- Fixed axle for one road wheel of a tracked robot, carried by the arm at one end only.
- Datum: the arm's outboard face, outboard positive.
- Arm: 6 mm steel plate with an M10 x 1 thread right through.
- Wheel bearings: two of 10 x 22 x 6 mm, from 5 to 11 mm and from 34.8 to 40.8 mm. Their inner rings are 13.8 mm across.
- The wheel must come off without loosening the axle from the arm, and must keep a little end play.
- Worst load: 245 N across the axle, 24 mm from the datum, when the whole loaded robot stands on this wheel.
- Runs in mud and water, with knocks from stones.
- Quantity: 50 a year.

The load hangs 24 mm out from the arm, so the joint there matters most. A 22 mm flange is drawn tight against the plate and takes the bending, not the thread alone. Even if the flange lifted, 245 N x 24 mm on the 8.6 mm thread relief gives 94 MPa, well within 7075-T6. At the journal's root it is 48 MPa.

- **Flange:** 4 mm thick, with two flats 19 mm apart for a spanner.
- **Shoulder:** 1 mm high and 13.4 mm across, so that only the inner ring touches it.
- **Journal:** 9.98 mm, a slip fit, so the wheel and its bearings pull off by hand.
- **End:** at 41 mm, 0.2 mm past the outer bearing. A flanged screw in the M5 thread seats on the axle and leaves that play.

The part is turned from bar in line, and only the flats are milled.

The model, in CadQuery:

```python
"""Wheel axle. A stub whose flange is drawn tight against the arm; it has two flats for the spanner."""

import cadquery as cq

PITCH = {3: 0.5, 4: 0.7, 5: 0.8, 6: 1.0, 8: 1.25, 10: 1.5}
SLIP = 0.02  # off a fixed axle in a bearing, f6 at 10 mm
EDGE = 0.5  # lead-in chamfer
BEARINGS = {6900: (10, 22, 6, 13.8), 6801: (12, 21, 5, 14.9), 6804: (20, 32, 7, 23.8), 6805: (25, 37, 7, 28.8)}  # bore, outside, width, inner ring
END_FLOAT = 0.1
ARM_T = 6
WHEEL_W = 38
WHEEL_RECESS = 2.2
AXLE_THREAD_D, AXLE_PITCH, AXLE_FLANGE_D, AXLE_AF, AXLE_FLANGE, AXLE_THREAD = 10, 1, 22, 19, 5, 11.5


def tapped(d, depth):
    """A blind tapped hole below z = 0, with the tap drill's run-on and point."""
    core, end = (d - PITCH[d]) / 2, depth + 2 * PITCH[d]
    return (
        cq.Workplane("XZ")
        .polyline([(0, 0), (0, -end - 0.6 * core), (core, -end), (core, -depth), (d / 2, -depth), (d / 2, 0)])
        .close()
        .revolve(360, (0, 0, 0), (0, 1, 0))
    )


AXLE_END = AXLE_FLANGE + WHEEL_W - WHEEL_RECESS + 2 * END_FLOAT

bore, _, _, ring = BEARINGS[6900]
r, flange, shoulder = (bore - SLIP) / 2, AXLE_FLANGE_D / 2, ring / 2 - 0.2
root, relief = AXLE_THREAD_D / 2 - 0.7 * AXLE_PITCH, 1.5 * AXLE_PITCH

axle = (
    cq.Workplane("XY")
    .circle(flange)
    .extrude(AXLE_FLANGE - 1)
    .edges("%CIRCLE")
    .chamfer(0.3)
    # shoulder against the inner ring, then the bearing seat
    .faces(">Z")
    .workplane()
    .circle(shoulder)
    .extrude(1)
    .faces(">Z")
    .workplane()
    .circle(r)
    .extrude(AXLE_END - AXLE_FLANGE)
    .faces(">Z")
    .edges()
    .chamfer(EDGE)
    # an outside thread with its relief, through the arm
    .faces("<Z")
    .workplane()
    .circle(root)
    .extrude(relief)
    .faces("<Z")
    .workplane()
    .circle(AXLE_THREAD_D / 2)
    .extrude(ARM_T - relief)
    .faces("<Z")
    .edges()
    .chamfer(0.7 * AXLE_PITCH)
)
axle = axle.intersect(cq.Workplane("XY").box(2 * AXLE_FLANGE_D, AXLE_AF, 3 * AXLE_END))
axle = axle.cut(tapped(5, AXLE_THREAD).translate((0, 0, AXLE_END)))

result = axle
```
